A motor's magnet ring is bonded on an aluminium carrier. If the bond ever fails, the ring must neither slip nor wander into the housing. This part secures it from behind.

- Carrier: pilot 83.9 across and 3 long; six M4 threads, 10 deep, on a 95 circle. The magnet ring's front end bears on the carrier's rim, 113 across.
- Magnet ring: steel, bore 106, with its end 0.1 proud of the carrier's face. The magnets begin at 113.4 across and must not be pressed on.
- Torque to hold without the bond: 35 N m.
- It turns with the rotor, at up to 200 rpm, and must not draw the magnets' field.
- Yearly need: 180.

The field rules out steel, which would bridge the magnets' ends. I take 6061 and turn and part the ring from tube.

Its bore of 84 sits on the carrier's pilot. Outside it is 113, so it covers 3.5 mm of the steel back all round and stops short of the magnets. It is 4 thick, with six 4.5 mm holes on 95.

The magnet ring stands 0.1 proud, so the screws pull this ring onto it first. Say each M4 gives 2 kN and half of the 12 kN reaches the magnet ring, the rest going into the carrier's face. Friction at its two ends then holds 2 × 6,000 × 0.15 × 0.055 = 99 N m, nearly three times what is asked.

The model, in CadQuery:

```python
"""Locking ring."""

import cadquery as cq

CLEAR = {1.6: 1.8, 3: 3.4, 4: 4.5, 5: 5.5, 6: 6.6, 8: 9}
LEAD = 0.5  # lead-in chamfer
CARRIER_RIM_D = 113
CARRIER_PILOT_D = 84
LOCK_RING_T, LOCK_PCD = 4, 95  # six M4

ring = (
    cq.Workplane("XY")
    .circle(CARRIER_RIM_D / 2)
    .circle(CARRIER_PILOT_D / 2)
    .extrude(LOCK_RING_T)
    .faces("<Z")
    .edges(cq.selectors.RadiusNthSelector(0))
    .chamfer(LEAD)
    .faces(">Z")
    .edges(cq.selectors.RadiusNthSelector(-1))
    .chamfer(LEAD)
    .faces(">Z")
    .workplane(origin=(0, 0, LOCK_RING_T))
    .polarArray(LOCK_PCD / 2, 0, 360, 6)
    .hole(CLEAR[4])
)

result = ring
```
